- One motor closes two fingers of a robotic hand. This slider shares its pull between them, and lets one finger close on when the other is blocked.
- Datum: the floor of its track. The track is 9 mm wide, and a cover lies 5 mm above the floor.
- It slides 23 mm in a track that leaves 8 mm for its own length.
- At the rear end of its travel the slider must pass over a motor's rounded side. The round has a radius of 6 mm, and its axis lies across the track, 2 mm below the floor and 3.9 mm behind the track's rear end. The motor is flat on top, 3 mm above the floor, so the line passes over it.
- All lines are 0.6 mm braid and run 3.7 mm above the floor. The motor's line pulls from the rear with up to 42 N. The fingers' common line leaves toward the front on both sides.
- The slider is laid in from above, as are the lines.
- Fifty hands a year, one in each.

The fingers' line must be free to slip, so it loops round a fixed post in an open groove. A pulley would add a wheel and an axle. The post widens upward, which keeps the line down.

The motor's line is knotted in a pocket behind a 1.2 mm wall and lies in a slot at the same height. Pull and load are then in one plane, and the slider doesn't tip.

The body is 8.4 mm wide, 7.8 mm long and 4.6 mm thick, with 0.3 mm of play at each side and 0.4 mm under the cover. Its tail slopes up 3 mm at the rear, at 45°, to run out over the motor with 0.3 mm to spare.

At its foot the post has a radius of 1.7 mm. The shear there is 42 / 9.1 mm² = 4.6 MPa, low enough even between printed layers. I print it solid in PETG with the groove upward, so it needs no support.

The part in build123d (millimetres):

```python
"""Balancer. Slides in its track; the line of ring and little finger slips round its post. The motor's line pulls at the same level, so it doesn't tip.
Both are laid in from above, and the cover keeps them there."""

from build123d import *

FAR = 150  # reach of a cutting body
LEAD_IN = 0.4
LINE_D = 0.6
LINE_LEVEL = 19.1
BALANCER_WIDTH = 8.4
BALANCER_LENGTH = 7.8
BALANCER_THICK = 4.6
BALANCER_TAIL = 3  # its sloping tail runs out over the thumb's motor
TRACK_FLOOR = 15.4
LOOP_R, LOOP_GROOVE, LOOP_SETBACK, LOOP_FLARE, LOOP_LEVEL = 2.4, 1.2, 1.8, 12, LINE_LEVEL - TRACK_FLOOR
TIE_SLOT, TIE_WALL, TIE_POCKET, TIE_SINK = 0.8, 1.2, 2.2, 0.6  # where the motor's line is knotted into the balancer


def track_side(rear, front, floor, top):
    """The side view of the balancer, and of its track."""
    return [(front, floor), (front, top), (rear, top), (rear, floor + BALANCER_TAIL), (rear + BALANCER_TAIL, floor)]


floor = LOOP_LEVEL - LINE_D / 2
with BuildPart() as part:
    with BuildSketch(Plane.YZ):
        Polygon(*track_side(-BALANCER_LENGTH, 0, 0, BALANCER_THICK), align=None)
    extrude(amount=BALANCER_WIDTH / 2, both=True)
    chamfer(part.edges().filter_by(Axis.Z), LEAD_IN)
    with BuildSketch(Plane.XY.offset(floor)):
        with Locations((0, -LOOP_SETBACK)):
            Circle(LOOP_R + LOOP_GROOVE / 2)
            with Locations((0, 0.2 - LOOP_R)):
                Rectangle(FAR, FAR, align=(Align.CENTER, Align.MIN))
        with Locations((0, -BALANCER_LENGTH)):
            Rectangle(TIE_SLOT, BALANCER_LENGTH)
    extrude(amount=BALANCER_THICK, mode=Mode.SUBTRACT)
    with Locations((0, TIE_WALL - BALANCER_LENGTH, floor - TIE_SINK)):  # the room of the knot
        Box(TIE_POCKET, TIE_POCKET, BALANCER_THICK, align=(Align.CENTER, Align.MIN, Align.MIN), mode=Mode.SUBTRACT)
    with BuildSketch(Plane.XY.offset(floor)):  # the post widens upward, which holds the line down
        with Locations((0, -LOOP_SETBACK)):
            Circle(LOOP_R - LOOP_GROOVE / 2 - 0.1)
    extrude(amount=BALANCER_THICK - floor, taper=-LOOP_FLARE)
    split(bisect_by=Plane.XZ, keep=Keep.TOP)

result = part.part
```
